This housing of a twin-piston air cylinder guides two sealed 10 mm pistons, 20 mm apart at mid-height, at up to 8 bar. Measured from its front face, the piston seals sweep from 35 to 117 mm; 11.9 mm cover heads fill the mouths from 2.7 to 12 mm and from 124.6 to 125.3 mm, behind 1 mm wire snap rings (DIN 7993 B12) centred at 2.5 and 125.5 mm; the front covers, pressed into the bores, reach 29.5 mm, and the rear covers' O-ring grooves start at 122.4 mm. It also takes an M4 stop screw 15.4 mm deep, 3.5 mm above the bores' plane; M3 mounting screws at 23 and 73 mm, from above or either side; M5 fittings with 4 mm studs at 34 and 122 mm on one side, each feeding both bores; and round 4 mm switches along the pistons' travel, all within 52 × 20 mm, for 5,000 a year.

The long constant section and 5,000 pieces a year justify an extrusion die in 6063-T6. The section is 46 × 17 mm, with four 4.3 mm slots whose 3 mm mouths hold the round switches. About 2 mm of wall remains between slot and bore, 1 mm at the 12 mm bore mouths, and only 0.5 mm at the 13 mm snap ring grooves in them.

The bores are drilled and reamed right through, then honed and anodised. Mouths of 12 mm carry the snap ring grooves, so 10 mm seals pass them untouched.

Each port is drilled 7 mm deep, 1 mm short of the near bore. A 2.1 mm drilling continues through its floor into the far bore, 28.2 mm from the side. Set 1 mm ahead of the port centre, it clears both the front piston seals and the rear O-rings.

The mounting holes run down the 10 mm web between the bores, with 6.5 mm counterbores to sink the heads. The M4 thread is 17.2 mm deep, 1.8 mm more than the stop screw uses.

CAD program (CadQuery, mm):

```python
"""Body."""

import math
import cadquery as cq

BORE = 10  # H7, honed to Ra 0.2 before anodising
STROKE = 80
ROD_PITCH = 20
PITCH = {3: 0.5, 4: 0.7, 5: 0.8}  # ISO metric coarse threads
BREAK = 0.15  # countersinks of tapped holes, beyond the thread
DRILL_POINT = 140
BODY_L, BODY_W, BODY_H = 47 + STROKE, 46, 17
CROWN_W, CROWN_DROP, CORNER_R = 3.5, 0.5, 0.5  # the outer rails fall away toward the sides
SLOT_D, SLOT_MOUTH, SLOT_LEAN, SLOT_LIP_R = 4.3, 3, 10, 0.3  # C-slot, as extruded: a 4 mm round proximity switch slides in with 0.3 of play
SLOT_Y, SLOT_Z = 16.7, 6.2
SEAT_D = 12  # the mouths, each concentric with its bore; every seal is smaller, and passes their snap ring grooves untouched
FRONT_SEAT_L, REAR_SEAT_L = 12, 2.4
SEAL_LEAD = 30  # half angle of the lead-ins
MOUTH_LEAD, BORE_LEAD = 0.3, 0.4  # their widths
RING_GROOVE_D, RING_GROOVE_R = 13, 0.6  # half-round groove for DIN 7993 B12
FRONT_RING_AT = 2.5
REAR_RING_AT = 1.5
MOUNT_X = (23, 73)
MOUNT_D, MOUNT_HEAD_D, MOUNT_HEAD_DEPTH = 3.4, 6.5, 4  # for ISO 4762 M3
SIDE_THREAD = 3
SIDE_THREAD_L, SIDE_DRILL_L = 5.7, 6.6  # the same on the far side
PORT_X = (34, BODY_L - 5)  # air here retracts, extends
PORT_THREAD = 5  # M5 x 0.8 ports to ISO 16030, for push-in fittings with studs of up to 4 mm
PORT_FULL_THREAD = 4.6
TAP_LEAD, TAP_ROOM = 1.5, 1.5  # in pitches: a bottoming tap's lead, and the hole under its tip
PORT_THREAD_L = PORT_FULL_THREAD + TAP_LEAD * PITCH[PORT_THREAD]
PORT_DRILL_L = PORT_THREAD_L + TAP_ROOM * PITCH[PORT_THREAD]
AIRWAY_D, AIRWAY_AHEAD = 2.1, 1  # cross drillings from the ports into both bores, outside the seals' travel
AIRWAY_L = (BODY_W + ROD_PITCH - BORE) / 2 + 0.2
STOP_THREAD, STOP_Z = 4, 3.5
STOP_THREAD_L, STOP_DRILL_L = 17.2, 18.4
ROD_Y = (-ROD_PITCH / 2, ROD_PITCH / 2)


def core(thread):
    """Tap drill."""
    return thread - PITCH[thread]


def point_length(d):
    return d / 2 / math.tan(math.radians(DRILL_POINT / 2))


def lead_length(width):
    return width / math.tan(math.radians(SEAL_LEAD))


def tapped_hole(thread, thread_l, drill_l, pointed=True):
    """The room of a countersunk tapped hole, from z = 0 downward."""
    r, core_r = thread / 2, core(thread) / 2
    return (
        cq.Workplane("XZ")
        .polyline([
            (0, 0),
            (0, -drill_l - pointed * point_length(2 * core_r)),
            (core_r, -drill_l),
            (core_r, -thread_l),
            (r, -thread_l),
            (r, -BREAK),
            (r + BREAK, 0),
        ])
        .close()
        .revolve(360, (0, 0), (0, 1))
    )


def cover_seat(length, ring_at):
    """The room of a stepped bore mouth with its snap ring groove, from z = 0 downward."""
    groove = (
        cq.Workplane("XZ")
        .moveTo(RING_GROOVE_D / 2 - RING_GROOVE_R, -ring_at)
        .circle(RING_GROOVE_R)
        .revolve(360, (0, 0), (0, 1))
    )
    return (
        cq.Workplane("XZ")
        .polyline([
            (0, 0),
            (SEAT_D / 2 + MOUTH_LEAD, 0),
            (SEAT_D / 2, -lead_length(MOUTH_LEAD)),
            (SEAT_D / 2, -length),
            (BORE / 2 + BORE_LEAD, -length),
            (BORE / 2, -length - lead_length(BORE_LEAD)),
            (0, -length - lead_length(BORE_LEAD)),
        ])
        .close()
        .revolve(360, (0, 0), (0, 1))
        .union(groove)
    )


def body_outline():
    """The extruded section's outside: crowned rails and four switch slots."""
    y, z = BODY_W / 2, BODY_H / 2
    mouth = (
        cq.Workplane("XY")
        .box(BODY_L, SLOT_MOUTH, SLOT_D, centered=(False, True, False))
        .rotate((0, 0, 0), (1, 0, 0), -SLOT_LEAN)
        .translate((0, SLOT_Y, SLOT_Z))
    )
    slot = (
        cq.Workplane("YZ", origin=(0, SLOT_Y, SLOT_Z))
        .circle(SLOT_D / 2)
        .extrude(BODY_L)
        .union(mouth)
    )
    return (
        cq.Workplane("YZ")
        .moveTo(0, 0)
        .lineTo(0, z)
        .lineTo(y - CROWN_W, z)
        .tangentArcPoint((y, z - CROWN_DROP), relative=False)
        .lineTo(y, 0)
        .close()
        .extrude(BODY_L)
        .faces(">Y")
        .edges(">Z")
        .fillet(CORNER_R)
        .cut(slot)
        .edges("|X")
        .filter(lambda e: abs(e.Center().y - SLOT_Y) < SLOT_D / 2 + 0.2 and e.Center().z > SLOT_Z + SLOT_LIP_R)
        .fillet(SLOT_LIP_R)
        .mirror("XZ", union=True)
        .mirror("XY", union=True)
    )


front_seat = cover_seat(FRONT_SEAT_L, FRONT_RING_AT).rotate((0, 0, 0), (0, 1, 0), -90)
rear_seat = cover_seat(REAR_SEAT_L, REAR_RING_AT).rotate((0, 0, 0), (0, 1, 0), 90)
stop_hole = tapped_hole(STOP_THREAD, STOP_THREAD_L, STOP_DRILL_L).rotate((0, 0, 0), (0, 1, 0), -90)
side_hole = tapped_hole(SIDE_THREAD, SIDE_THREAD_L, SIDE_DRILL_L)
port = tapped_hole(PORT_THREAD, PORT_THREAD_L, PORT_DRILL_L, pointed=False).rotate((0, 0, 0), (1, 0, 0), 90)

body = (
    body_outline()
    .copyWorkplane(cq.Workplane("YZ"))
    .pushPoints([(y, 0) for y in ROD_Y])
    .circle(BORE / 2)
    .cutBlind(BODY_L)
)
for y in ROD_Y:
    body = body.cut(front_seat.translate((0, y, 0)))
    body = body.cut(rear_seat.translate((BODY_L, y, 0)))
body = body.cut(stop_hole.translate((0, 0, STOP_Z)))
body = (
    body.copyWorkplane(cq.Workplane("XY", origin=(0, 0, BODY_H / 2)))
    .pushPoints([(x, 0) for x in MOUNT_X])
    .cboreHole(MOUNT_D, MOUNT_HEAD_D, MOUNT_HEAD_DEPTH)
)
for x in MOUNT_X:
    for side in (-1, 1):
        body = body.cut(
            side_hole.rotate((0, 0, 0), (1, 0, 0), -90 * side).translate((x, side * BODY_W / 2, 0))
        )
for x in PORT_X:
    body = body.cut(port.translate((x, -BODY_W / 2, 0)))
body = (
    body.copyWorkplane(cq.Workplane("XZ", origin=(0, -BODY_W / 2, 0)))
    .pushPoints([(x - AIRWAY_AHEAD, 0) for x in PORT_X])
    .hole(AIRWAY_D, AIRWAY_L)
)

result = body
```
